A removable sheet cover wraps a belt pulley at the front of a mower, and this piece closes the cover's outer side, staying on the chassis when cover and hood come off. Rearward and up from the pulley's axis, the cover's outer skin has a radius of 89.5 mm, the chassis has an upright front face at 135 whose top edge is at -78, the hood's sloping front passes (223, 54) and (236, 90), and another guard, 12 mm outboard of the cover's side, starts at 210. A 30 mm shaft passes through, its bearing ends 5 mm outboard of the cover's side, a broken belt may strike from inside, and 200 are needed a year.

Only one edge can be held, the chassis front, and the bearing leaves 5 mm for everything. A flat plate of 2.5 mm S235 fits there with 2.5 mm to spare, and is stiffer than the cover's own thin sheet would be on one edge. It is cut by laser, welded on and powder coated with the chassis.

Its outline follows the cover's outer skin, so the two close flush. A tail runs 60 mm below the cover to lengthen the weld on the chassis face to about 70 mm.

The rear edge reaches 216 mm, overlapping the next guard by 6 mm, and its upper part slopes with the hood and stops about 7 mm short of it, so the hood lifts away freely. The 36 mm hole gives the turning shaft 3 mm all round.

The model, in build123d:

```python
"""Fixed cheek. Welded to the chassis's front face, it shuts the belt cover's outer side.
x runs rearward, y up and z toward the cover; the pulley's axis stands at PIVOT, not at the origin."""

import math
from build123d import *

SKIN = 1.5
PAN_FRONT = -25
PAN_LIP = 360
PIVOT = (-160, 438)
UCF206 = dict(bore=30, square=108, bolts=83, hole=12, flange=13, high=31, boss=80, ring=41, wide=38, set=6, screw=35, web=46)
COUNTER_SEAT = UCF206["bore"]
BELT_COVER_R = 88
FIXED_CHEEK_T = 2.5
CHEEK_END = 56
SKIN_FOOT = 492
CUT = Mode.SUBTRACT


def polar(r, angle, centre=(0, 0)):
    return centre[0] + r * math.cos(math.radians(angle)), centre[1] + r * math.sin(math.radians(angle))


def heading(a, b):
    return math.degrees(math.atan2(b[1] - a[1], b[0] - a[0]))


def turn_at(a, b, c):
    return (heading(b, c) - heading(a, b) + 180) % 360 - 180


def outline(corners):
    """A face through corners (x, y), or (x, y, radius) where one is rounded."""
    runs, edges = [], []
    for a, b, c in zip([corners[-1], *corners], corners, [*corners[1:], corners[0]]):
        turn, r = turn_at(a, b, c), b[2] if len(b) > 2 else 0
        back = r * math.tan(math.radians(abs(turn) / 2))
        bulge = r / math.cos(math.radians(turn / 2)) - r
        runs.append((polar(-back, heading(a, b), b), polar(bulge, heading(a, b) + turn / 2 + math.copysign(90, turn), b), polar(back, heading(b, c), b)))
    for run, following in zip(runs, [*runs[1:], runs[0]]):
        if math.dist(run[0], run[2]) > 1e-6:
            edges.append(Edge.make_three_point_arc(*run))
        if math.dist(run[2], following[0]) > 1e-6:
            edges.append(Edge.make_line(run[2], following[0]))
    face = Face(Wire(edges))
    return face if face.normal_at().Z > 0 else -face


def cheek_outline(*foot):
    """The side of the belt cover, up to the hood's front and down to foot."""
    (y, z), r = PIVOT, BELT_COVER_R + SKIN
    return outline([*foot, (y - r, z - r, r), (y - r, z + r, r), (CHEEK_END + 12, z + r, 2), (CHEEK_END, SKIN_FOOT, 2), (CHEEK_END, PAN_LIP + 2, 4)])


low = PIVOT[1] - BELT_COVER_R - SKIN
with BuildPart() as cheek:
    with BuildSketch():
        add(cheek_outline((PAN_FRONT, PAN_LIP + 2), (PAN_FRONT, low - 60), (PAN_FRONT - 12, low - 60, 4), (PAN_FRONT - 70, low, 10)))
        with Locations(PIVOT):
            Circle(COUNTER_SEAT / 2 + 3, mode=CUT)
    extrude(amount=FIXED_CHEEK_T)

result = cheek.part
```
